A rubber apron keeps stone slurry off the shoulder of a robot arm. It hangs from a bracket on the moving arm; design the bracket.

- Datum: the bracket's front edge, its underside and the arm's middle plane.
- Apron: 500 mm wide, centred, 5 mm thick, about 3 kg. It lies on top along the front edge, with five M6 holes 110 mm apart, 20 mm behind the edge.
- Arm: between the apron's edge and the fixings, from about 77 mm behind the front edge, the arm's body rises through the bracket's plane. It has upright pads 140 mm to one side of the middle and 172 mm to the other. Each pad pair has two M8 threads, 160 and 240 mm behind the edge and 30 mm below the underside.
- The arm swings through 127° at 130°/s.
- Constant spray.
- 40 a year, taken off often for cleaning.

The apron weighs about 30 N, so at 240 mm from the rear screws it makes only 7 Nm. Swinging and wet rubber add to that, but 3 mm mild steel is ample. It is cut by laser, bent twice and painted.

The front is a band 500 mm wide and 64 mm deep, which holds the apron over its full width. Behind it, the plate is cut out so that it can straddle the arm. The two mounting tabs are bent down from the edges of that cut-out, so they use metal that would otherwise be scrap, and they land on the outer faces of the pads.

Each tab grows from 25 mm deep at the front to 93 mm at the back. The sheet beside the tabs runs on to 340 mm behind the edge and stiffens the bends. All four M8 screws are reached from the arm's sides.

CAD program (FreeCAD, mm):

```python
"""Apron bracket."""

import math
import FreeCAD as App
import Part
from FreeCAD import Vector

CLEAR = {3: 3.4, 4: 4.5, 6: 6.6, 8: 9, 10: 11, 12: 13.5, 16: 17.5, 20: 22, 24: 26, 32: 32.5}


def sized(points, d):
    return [(u, v, d) for u, v in points]


APRON_HALF = 250
APRON_PAD_Y = (-140, 172)
APRON_PAD_V = (160, 240)
APRON_SCREWS = [(u, 20) for u in range(-220, 221, 110)]
TAB_START, TAB_END = 90, 340
TAB_LENGTH = TAB_END - TAB_START
TAB_U = APRON_PAD_Y[0] - 6, APRON_PAD_Y[1] + 6
THICKNESS = 3
BEND_RADIUS = THICKNESS                       # inside


def outline(corners):
    """A face through corners (u, v) or (u, v, radius)."""
    points, runs = [Vector(c[0], c[1], 0) for c in corners], []
    for k, (p, corner) in enumerate(zip(points, corners)):
        r = corner[2] if len(corner) > 2 else 0
        back, ahead = (points[k - 1] - p).normalize(), (points[(k + 1) % len(points)] - p).normalize()
        half = back.getAngle(ahead) / 2
        runs.append([p + back * (r / math.tan(half)), p + (back + ahead).normalize() * (r / math.sin(half) - r), p + ahead * (r / math.tan(half))] if r else [p])
    edges = []
    for run, following in zip(runs, runs[1:] + runs[:1]):
        if len(run) == 3:
            edges.append(Part.Arc(*run).toShape())
        edges.append(Part.LineSegment(run[-1], following[0]).toShape())
    return Part.Face(Part.Wire(edges))


def flat(corners, holes):
    """A flat of sheet: corners (u, v, radius) and holes (u, v, d)."""
    plate = outline(corners).extrude(Vector(0, 0, THICKNESS))
    return plate.cut([Part.makeCylinder(d / 2, THICKNESS + 2, Vector(u, v, -1)) for u, v, d in holes])


apron = flat([(-APRON_HALF, 0), (APRON_HALF, 0), (APRON_HALF, TAB_END, 6), (TAB_U[1], TAB_END),
              (TAB_U[1], 64, 20), (TAB_U[0], 64, 20), (TAB_U[0], TAB_END), (-APRON_HALF, TAB_END, 6)],
             sized(APRON_SCREWS, CLEAR[6]))

# The bends, down from the edges of the apron
end = Part.Face(Part.makePolygon([
    Vector(TAB_U[1], TAB_START, 0),
    Vector(TAB_U[1], TAB_START, THICKNESS),
    Vector(TAB_U[1], TAB_END, THICKNESS),
    Vector(TAB_U[1], TAB_END, 0),
    Vector(TAB_U[1], TAB_START, 0),
]))
bend = end.revolve(Vector(TAB_U[1], TAB_START, -BEND_RADIUS), Vector(0, -1, 0), 90)
bends = [bend, bend.mirror(Vector(sum(TAB_U) / 2, 0, 0), Vector(1, 0, 0))]

# The tabs below them, with u along +Y, v down and the thickness toward -X
upright = App.Rotation(Vector(0, 0, 1), 90) * App.Rotation(Vector(1, 0, 0), -90)
tabs = []
for x in (TAB_U[1] - BEND_RADIUS, TAB_U[0] + BEND_RADIUS + THICKNESS):
    tab = flat([(0, 0), (TAB_LENGTH, 0), (TAB_LENGTH, 90, 10), (0, 22, 5)],
               sized([(v - TAB_START, 27) for v in APRON_PAD_V], CLEAR[8]))
    tab.Placement = App.Placement(Vector(x, TAB_START, -BEND_RADIUS), upright)
    tabs.append(tab)

result = apron.multiFuse(bends + tabs).removeSplitter()
Part.show(result)
```
